Copper coils in a 200 V motor must not touch the steel slot that they lie in, and this part keeps them apart. The slot runs through a 65 mm stack. Measured from the motor's axis along the slot's middle, it starts at 51.6 mm, where it is 13.2 mm wide, widens to 23.6 mm at 71.1 mm and ends in a floor 8.1 mm wide at 73.2 mm; its corners have 1 mm radii. Its mouth toward the axis is 4 mm wide and must stay open for a winding needle. Afterwards a flat wedge 11.6 mm wide slides in behind the mouth and has to overlap the insulation. 120,000 are needed a year.

The liner has to cover every steel face of the slot and take as little room from the copper as it can. Film does that: 0.35 mm aramid-faced PET, cut flat on a steel-rule die and folded hot to the slot's outline. A moulded liner would need a much thicker wall.

The folds have a 1 mm outside radius to match the slot's corners. The film is springy, so it is squeezed to go in and then opens against the steel.

Both edges turn in under the pole shoes and stop 4.4 mm apart, just clear of the needle's mouth. The wedge then laps each lip by 3.6 mm, which closes the path from copper to shoe. The liner is 70.2 mm long and stands 2.6 mm proud at each end, so that no wire meets the edge of the stack.

The part in build123d (millimetres):

```python
"""Slot liner."""

import math
from build123d import *

SLOTS, SHEET, SHEETS = 12, 0.5, 130
STACK = SHEETS * SHEET
TOOTH = 14
TOOTH_ROOT = 71.75
SHOE_BACK, SLOT_FLOOR, SLOT_CORNER = 51.6, 73.2, 1
SLOT_MOUTH = 4                                     # this lane for the 3 mm winding needle stays open between the coils, down to the floor
LINER = 0.35
LINER_PROUD = 2.6


def polar(radius, degrees):
    return radius * math.cos(math.radians(degrees)), radius * math.sin(math.radians(degrees))


def turned_by(point, degrees):
    c, s = polar(1, degrees)
    return point[0] * c - point[1] * s, point[0] * s + point[1] * c


SLOT_ANGLE = 360 / SLOTS


def slot_corners(inset=0):
    """Corners of a slot that lies along +x, on its +y side: at the shoe, at the tooth's root and on the floor."""
    half = SLOT_ANGLE / 2
    flank, shoe, root, floor = TOOTH / 2 + inset, SHOE_BACK + inset, TOOTH_ROOT - inset, SLOT_FLOOR - inset
    cos, sin = polar(1, half)
    return [(shoe, (shoe * sin - flank) / cos), turned_by((root, -flank), half), (floor, (root - floor * cos) / sin)]


def both_sides(points):
    """An outline from its +y side."""
    return [*points, *[(x, -y, *more) for x, y, *more in reversed(points)]]


def liner_path(inset):
    """The line of a slot liner, inset from the slot's wall; its lips turn in under the pole shoes."""
    return both_sides([(SHOE_BACK + inset, SLOT_MOUTH / 2 + 0.2), *slot_corners(inset)])


path = liner_path
corner = SLOT_CORNER
long = STACK + 2 * LINER_PROUD

with BuildPart() as film:
    with BuildSketch():
        with BuildLine():
            FilletPolyline(*path(0), radius=corner)
            FilletPolyline(*path(LINER), radius=corner - LINER)
            for end in (0, -1):
                Line(path(0)[end], path(LINER)[end])
        make_face()
    extrude(amount=long / 2, both=True)

result = film.part
```
